This float lies on top of the vehicle and must lift at least 18 kg in the sea at 500 m. Origin amidships on its seat, bow −y, in mm.

It rests on eight M8 bosses, at (±89, ±267) for its own bolts and at (±89, ±170), over a frame 655 wide and 806 long with a 15° pointed bow. From below, a pod, 130 in diameter and 650 long, lies fore and aft amidships with its top 1 under the seat, and its saddles, 128 wide, rise 9 at y ±170; the lifting eye's foot, 250 wide, rises 10 at y −58, and its upper part, 104 wide and 8 thick, passes through. Four thrusters with 120 ducts cross height 0 at (±202, ±224), running 45° outward and down on the diagonals. On top sit a scanning sonar, 100 body, at (232, 37), M6 on 142; a beacon socket at (0, 197), M6 on 88; a cover at (0, −314), M6 on 92. It stores 28 ballast weights, 130 x 36 x 6, and takes four side plates, 192 x 46 x 6. Top at most 110 up. Twenty a year.

Closed-cell PVC foam of 300 kg/m3 crushes at 7 MPa, against 5 MPa at depth. About 29 litres remain after all cuts, and each lifts 0.725 kg: 21 kg.

The block is 98 thick and routed from both faces, the sides and the stern. Its outline follows the frame at the bow and sides and ends at y 306. Four slanted wells of 132 leave 6 mm round the ducts. A channel 140 wide and 12 deep clears the saddles.

Foam creeps under a bolt head, so each M8 hole is 14.5 wide for a metal sleeve, with a 13 mm deep recess for its head. Fittings screw into bonded inserts, in holes of 12.

Ballast goes into four side bays, 33 deep, and a stern bay, 82 deep. The side plates close the side bays and sit in recesses 4 deep. The top edge is rounded to 12.

The part in CadQuery (millimetres):

```python
"""Top float. Heights are the vehicle's: the float's seat lies at z = 486."""

from math import cos, radians, sin, tan
import cadquery as cq

HOOP_X, HOOP_Y, HOOP_R, BOW_ANGLE = 315, 394, 100, 15
HOOP_TOP = 480
STRINGER_X = 89
BRACKET_T = 6
FLOAT_BOLT_Y = 267
EYE_Y = -58
EYE_HALF = 52
EYE_FOOT = 125
FLOAT_Z, FLOAT_TOP, FLOAT_OUT, FLOAT_EDGE_R = HOOP_TOP + BRACKET_T, 584, 3, 12
FLOAT_STERN, FLOAT_STERN_R, REBATE_W, REBATE_H = 306, 72, 9, 4
RECESS_DEPTH, CHANNEL_W, CHANNEL_Y, EYE_SLOT_W = 12, 140, 340, 14
WELL_X, WELL_Y, WELL_D, WELL_TILT = 133, 155, 132, 45
SLEEVE_D = 14
SLEEVE_HEAD_D = 22
SLEEVE_SINK = 13
INSERT_D = 12
INSERT_L = 20
TRIM_L = 192
TRIM_H = 46
TRIM_R = 5
TRIM_PITCH = 164
TRIM_SINK = 4
TRIM_GAP = 1.5
TONGUE_W, TIE_SLOT_W, TIE_SLOT_DEPTH = 96, 8, 12
UPPER_TRIM_Y = 133
UPPER_TRIM_Z = 530
WEIGHT_L = 130
WEIGHT_H = 36
WEIGHT_R = 6
WEIGHT_PITCH = 50
WEIGHT_GAP = 1
SIDE_BAY_DEPTH = 33
STERN_BAY_DEPTH = 82
STERN_BAY_R = 9
POCKET_R = 11
COVER_Y = -314
COVER_PCD = 92
SPARE_WELL_D = 64
SOCKET_Y = 197
SOCKET_PCD = 88
SONAR_X = 232
SONAR_Y = 37
SONAR_WELL_D = 104
GUARD_PCD = 142
SIDES = (-1, 1)
CORNERS = [(sx, sy) for sy in SIDES for sx in SIDES]


def outline(*points):
    """A polygon; a third item of a point rounds that corner."""
    shape = cq.Sketch().polygon([p[:2] for p in (*points, points[0])])
    for x, y, radius in (p for p in points if len(p) > 2):
        corner = cq.selectors.NearestToPointSelector((x, y, 0))
        shape = shape.reset().vertices(corner).fillet(radius)
    return shape


def rounded_rect(width, height, radius):
    return cq.Sketch().rect(width, height).vertices().fillet(radius)


def circle_of(pcd, x, y):
    r = pcd / 2
    return [(x + r, y), (x, y + r), (x - r, y), (x, y - r)]


def drilled(plane, points, d=INSERT_D, depth=INSERT_L + 2):
    """Blind holes that end in the drill's point."""
    point = d / 2 / tan(radians(59))
    drill = (
        cq.Workplane("XZ")
        .polyline([(0, 0), (d / 2, 0), (d / 2, -depth), (0, -depth - point)])
        .close()
        .revolve(360, (0, 0, 0), (0, 1, 0))
        .val()
    )
    return cq.Workplane(plane).pushPoints(points).eachpoint(lambda loc: drill.moved(loc), True)


def hoop_corners(out=0):
    """Corners of the hoop's plan, grown by out: starboard bow, stem, port bow."""
    slope, stem = tan(radians(BOW_ANGLE)), HOOP_Y + out / cos(radians(BOW_ANGLE))
    x = HOOP_X + out
    return [(-x, slope * x - stem), (0, -stem), (x, slope * x - stem)]


def well(sx, sy):
    """At a well's mouth: z runs down the thruster's axis, x outward and up."""
    out, s, c = cq.Vector(sx, sy, 0).normalized(), sin(radians(WELL_TILT)), cos(radians(WELL_TILT))
    return cq.Plane(
        (sx * WELL_X, sy * WELL_Y, FLOAT_TOP),
        out * c + cq.Vector(0, 0, s),
        out * s - cq.Vector(0, 0, c),
    )


TRIM_HOLES = [(end * TRIM_PITCH / 2, 0) for end in SIDES]
WEIGHT_HOLES = [(end * WEIGHT_PITCH / 2, 0) for end in SIDES]
STERN_BAY_Y = FLOAT_STERN - STERN_BAY_DEPTH
STERN_BAY_H = UPPER_TRIM_Z + WEIGHT_H / 2 + WEIGHT_GAP - FLOAT_Z
TOP_SEATS = [
    *circle_of(COVER_PCD, 0, COVER_Y),
    *circle_of(SOCKET_PCD, 0, SOCKET_Y),
    *circle_of(GUARD_PCD, SONAR_X, SONAR_Y),
]


def top_float_plan(inset=0):
    out, stern, round_stern = FLOAT_OUT - inset, FLOAT_STERN - inset, FLOAT_STERN_R - inset
    return outline(
        *[(*p, HOOP_R + out) for p in hoop_corners(out)],
        (HOOP_X + out, stern, round_stern),
        (-HOOP_X - out, stern, round_stern),
    )


RECESSES = [(0, CHANNEL_W, 2 * CHANNEL_Y), (EYE_Y, 2 * EYE_FOOT + 24, 26)]  # for the pod and the eye's feet: y, width, length


def trim_recess():
    """Round a trim plate and down through the float's lower edge, clear of the tongue between two recesses."""
    half, top, foot, corner = TRIM_L / 2 + TRIM_GAP, TRIM_H / 2 + TRIM_GAP, FLOAT_Z - UPPER_TRIM_Z - 10, TRIM_R + TRIM_GAP
    tongue = TONGUE_W / 2 - UPPER_TRIM_Y
    return outline(
        (half, foot),
        (half, top, corner),
        (-half, top, corner),
        (-half, -top, corner),
        (tongue, -top, 4),
        (tongue, foot),
    )


def weight_plan(gap=0):
    return rounded_rect(WEIGHT_L + 2 * gap, WEIGHT_H + 2 * gap, WEIGHT_R + gap)


def stern_bay_plan():
    """Open below, and through the stern."""
    half, floor, beyond, corner = WEIGHT_L / 2 + STERN_BAY_R, STERN_BAY_Y, FLOAT_STERN + 2 * STERN_BAY_R, STERN_BAY_R
    return outline((-half, floor, corner), (half, floor, corner), (half, beyond, corner), (-half, beyond, corner))


thick = FLOAT_TOP - FLOAT_Z
seat_plane = cq.Plane((0, 0, FLOAT_Z), (1, 0, 0), (0, 0, 1))
top_plane = cq.Plane((0, 0, FLOAT_TOP), (1, 0, 0), (0, 0, 1))

top = (
    cq.Workplane("XY", origin=(0, 0, FLOAT_Z + REBATE_H))
    .placeSketch(top_float_plan())
    .extrude(thick - REBATE_H)
    .faces(">Z")
    .edges()
    .fillet(FLOAT_EDGE_R)
)
top = top.union(cq.Workplane(seat_plane).placeSketch(top_float_plan(REBATE_W)).extrude(REBATE_H))

for y, width, length in RECESSES:
    top = top.cut(
        cq.Workplane("XY", origin=(0, y, FLOAT_Z))
        .placeSketch(rounded_rect(width, length, POCKET_R))
        .extrude(RECESS_DEPTH)
    )

for corner in CORNERS:
    top = top.cut(cq.Workplane(well(*corner)).circle(WELL_D / 2).extrude(2.5 * thick, both=True))

# the eye's slot, the spare well and the sonar's well
top = (
    top.copyWorkplane(cq.Workplane(top_plane))
    .moveTo(0, EYE_Y)
    .slot2D(2 * EYE_HALF + EYE_SLOT_W, EYE_SLOT_W)
    .moveTo(0, COVER_Y)
    .circle(SPARE_WELL_D / 2)
    .moveTo(SONAR_X, SONAR_Y)
    .circle(SONAR_WELL_D / 2)
    .cutBlind(-thick)
)

top = (
    top.copyWorkplane(cq.Workplane(top_plane))
    .rarray(2 * STRINGER_X, 2 * FLOAT_BOLT_Y, 2, 2)
    .cboreHole(SLEEVE_D + 0.5, SLEEVE_HEAD_D + 2, SLEEVE_SINK)
)

# one trim recess with its weight bay and inserts, then the other three
trim_x = HOOP_X + FLOAT_OUT - TRIM_SINK
trim_plane = cq.Plane((trim_x, UPPER_TRIM_Y, UPPER_TRIM_Z), (0, 1, 0), (1, 0, 0))
side_bay_plane = cq.Plane((trim_x - SIDE_BAY_DEPTH, UPPER_TRIM_Y, UPPER_TRIM_Z), (0, 1, 0), (1, 0, 0))
side_cuts = (
    cq.Workplane(trim_plane)
    .placeSketch(trim_recess())
    .extrude(TRIM_SINK)
    .union(cq.Workplane(trim_plane).placeSketch(weight_plan(WEIGHT_GAP)).extrude(-SIDE_BAY_DEPTH))
    .union(drilled(trim_plane, TRIM_HOLES))
    .union(drilled(side_bay_plane, WEIGHT_HOLES))
    .mirror("YZ", union=True)
    .mirror("XZ", union=True)
)
top = top.cut(side_cuts)

stern_bay_plane = cq.Plane((0, STERN_BAY_Y, UPPER_TRIM_Z), (-1, 0, 0), (0, 1, 0))
top = top.cut(cq.Workplane(seat_plane).placeSketch(stern_bay_plan()).extrude(STERN_BAY_H))
top = top.cut(drilled(stern_bay_plane, WEIGHT_HOLES))

tie_slots = (
    cq.Workplane(seat_plane)
    .rarray(2 * (HOOP_X + FLOAT_OUT), TONGUE_W + TIE_SLOT_W, 2, 2)
    .slot2D(2 * TIE_SLOT_DEPTH, TIE_SLOT_W)
    .extrude(RECESS_DEPTH)
)
top = top.cut(tie_slots)
top = top.cut(drilled(top_plane, TOP_SEATS))

result = top
```
